A 1 kW servo motor sits inside a robot's elbow, on the joint's axis, and pokes out of the side opening. It has to be enclosed. Datum: the motor's axis on the machined side face, x across, y up.
- The opening is an irregular eight-sided hole, about 147 × 211 mm, with corners at (−55, 127), (−68, 20), (−59, −52), (−5, −81), (57, −58), (80, 7), (36, 96) and (−38, 131), rounded to a radius of 8, and with a flat face at least 16 wide round it. Below the axis that face ends 100 mm from it.
- M4 threads at (−59, 136), (−66, −57), (64, −63) and (43, 101).
- The motor's end stands 14 mm out of the face and gets hot. Keep at least 50 mm of air over it.
- Fitters reach the motor and its plugs here with hand tools.
- IP40, knocks, workshop dust.
- Visible from the cell's door; the lower edge is not.
- 800 a year.

Hot motor, plastic lid: the air gap sets the depth. I make the cover 84 mm high with a 3 mm wall, so 84 − 3 − 14 = 67 mm stays free over the motor's end. Sheet metal would stand more heat, but a deep, eight-sided hood would need many bends and welded corners. ABS gives it in one shot, already black.

The rim is about 180 × 245 and keeps 16 mm outside the opening all round, within the flat face. From there the sides lean in by 14 to 26° to the crown, the short top one most. So deep a shell would otherwise grip its core, and the lean also makes the elbow slimmer where it swings.

The four screws lie near the rim's corners. A 9 mm niche runs down the slope to each, widening outward, so a long key reaches the head in a straight line. The seats are 4 mm thick.

The mould is filled from the edge that faces the floor, which hides the gate.

The part in build123d (millimetres):

```python
"""Side cover."""

import functools
import math
from collections import namedtuple
from build123d import *

Cover = namedtuple("Cover", "rim crown height edge spots")


def oblong(x0, x1, y0, y1, r):
    return (x1, y1, r), (x0, y1, r), (x0, y0, r), (x1, y0, r)


DRAFT = 2  # degrees, by which the niches widen
SCREW = {3: (0.5, 3.4, 6, 5.5, 2.5), 4: (0.7, 4.5, 8, 7, 3), 5: (0.8, 5.5, 9.5, 8.5, 4), 6: (1, 6.6, 11, 10, 5),
         8: (1.25, 9, 14, 13, 6), 10: (1.5, 11, 17, 16, 8), 12: (1.75, 13.5, 20, 18, 10)}
COVER_WALL, COVER_SEAT, COVER_NICHE = 3, 4, 9
COLLAR_D = 7.5
SIDE_COVER = Cover(((-70, 140, 14), (-84, 20, 14), (-74, -62, 14), (-6, -99, 14), (70, -70, 14), (97, 8, 14), (48, 108, 14), (-36, 148, 14)),
                   ((-44, 104, 12), (-56, 20, 12), (-52, -46, 12), (-6, -72, 12), (52, -54, 12), (70, 6, 12), (34, 82, 12), (-22, 112, 12)),
                   84, 5, ((-59, 136), (-66, -57), (64, -63), (43, 101)))


def outline(corners):
    """A face from corners (x, y) or (x, y, radius), anticlockwise."""
    points, edges, ends = [Vector(c[0], c[1]) for c in corners], [], []
    for k, (p, c) in enumerate(zip(points, corners)):
        a, b = (points[k - 1] - p).normalized(), (points[(k + 1) % len(points)] - p).normalized()
        r, half = c[2] if len(c) > 2 else 0, math.radians(a.get_angle(b)) / 2
        ends.append((p + a * (r / math.tan(half)), p + (a + b).normalized() * (r / math.sin(half) - r), p + b * (r / math.tan(half))) if r else (p,))
    for k, end in enumerate(ends):
        if len(end) > 1:
            edges.append(Edge.make_three_point_arc(*end))
        edges.append(Edge.make_line(end[-1], ends[(k + 1) % len(ends)][0]))
    return Face(Wire(edges))


def inset(corners, by, least=2):
    """The corners of a convex outline, moved inward."""
    points, moved = [Vector(c[0], c[1]) for c in corners], []
    for k, (p, c) in enumerate(zip(points, corners)):
        a, b = (points[k - 1] - p).normalized(), (points[(k + 1) % len(points)] - p).normalized()
        q = p + (a + b).normalized() * (by / math.sin(math.radians(a.get_angle(b)) / 2))
        moved.append((q.X, q.Y, c[2] and max(c[2] - by, least)))
    return moved


def lean(length, angle=DRAFT):
    return length * math.tan(math.radians(angle))


def rounds(face, spots, profile):
    """Round bodies of one profile (radius, height) at spots of a face."""
    one = Solid.revolve(Plane.XZ.location * outline(profile), 360, Axis.Z)
    return [face.location * Pos(x, y) * one for x, y in spots]


def sunk(face, spots, profile):
    add(rounds(face, spots, profile), mode=Mode.SUBTRACT)


def drilled(face, spots, d, depth, above=0):
    sunk(face, spots, ((0, above), (0, -depth), (d / 2, -depth), (d / 2, above)))


CUT = Mode.SUBTRACT


def niches(spots, height, wall=0):
    """The screws' niches in a cover's side; with a wall, what they take from the room inside."""
    r = COVER_NICHE / 2 + wall
    sunk(Plane.XY, spots, ((0, height + 1), (0, -2 if wall else COVER_SEAT), (r, -2 if wall else COVER_SEAT), (r + lean(height), height + 1)))


def facet_cover_body(cover, wall=0):
    with BuildPart() as body:
        loft([outline(inset(cover.rim, wall * 1.1)), Pos(0, 0, cover.height - wall) * outline(inset(cover.crown, wall * 0.7))], ruled=True)
        fillet(body.faces().sort_by(Axis.Z)[-1].edges(), cover.edge - wall)
        niches(cover.spots, cover.height, wall)
    return body.part


def collars(spots, height):
    return rounds(Plane.XY, spots, oblong(0, COLLAR_D / 2, -height, 0, 0))


body = functools.partial(facet_cover_body, SIDE_COVER)
spots = SIDE_COVER.spots
collar = 0

with BuildPart() as cover:
    add(body())
    add(body(COVER_WALL), mode=CUT)
    if collar:
        add(collars(spots, collar))
    drilled(Plane.XY.offset(COVER_SEAT), spots, SCREW[4][1], COVER_SEAT + collar)

result = cover.part
```
